Between the two front doors of a wafer inspection machine, a short sill runs back from the frame's front rail, level with its top, and carries a safety switch for each door; 60 are needed a year. Measured from the rail's rear face, a leg of 25 mm square steel tube with a 2 mm wall stands under the sill at 223 mm and a sloping post of the same size, with a 3 mm wall, on top of it, which brings down about 300 N, while the switches, 13 mm thick, have their middles at 30 mm, with two 4.5 mm holes each, 22 mm apart and 13 mm below the sensing face. Those faces belong 0.5 mm above the rail's top, under magnets that hang 15.2 to 28.2 mm to either side of the doors' seam.

Solid S235 bar, 25 × 25, because it has to hold threads from both sides. The switches are fixed with M4, and a tube with a 2 mm wall would give them fewer than three turns. In the bar each of the four holes is 10 deep, and the opposite pairs still don't meet.

The width also places the switches. They lie from 12.5 to 25.5 mm beside the seam and so overlap 10.3 of the magnets' 13 mm. With the holes at mid-height, 12.5 below the top, the sensing faces come out 0.5 above it.

The leg stands right under the sloping post, so the 300 N presses through the bar instead of bending it: on the leg's 2 mm walls, about 177 mm², that is 300 / 177 = 1.7 MPa. The bar is 243 long and runs about 7 past both, which leaves a ledge for the welds.

It is sawn, drilled and tapped in a jig, welded in, and coated with the frame.

CAD program (FreeCAD, mm):

```python
"""Partition sill. Square bar, tapped on both sides for a door switch.

y runs back from the front rail's rear face; z = 0 is the bar's mid-height, 12.5 below the rail's top.
"""

import FreeCAD as App
import Part
from FreeCAD import Vector

TUBE = 40
LIGHT = 25
HALF = TUBE / 2
FRAME_Y = 62
SPAN_Y0 = FRAME_Y + HALF
RAKER_Y = 305  # the sloping post's middle at the sill's top, from the machine's front
SILL_L = RAKER_Y + HALF - SPAN_Y0
INTERLOCK_HOLES = (-11, 11)
INTERLOCK_Y = 112

sill = Part.makeBox(LIGHT, SILL_L, LIGHT, Vector(-LIGHT / 2, 0, -LIGHT / 2))

holes = []
for side in (-LIGHT / 2, LIGHT / 2):
    for y in INTERLOCK_HOLES:
        start = Vector(side, INTERLOCK_Y - SPAN_Y0 + y, 0)
        holes.append(Part.makeCylinder(4 / 2, 10, start, Vector(-side, 0, 0)))

result = sill.cut(holes)
Part.show(result)
```
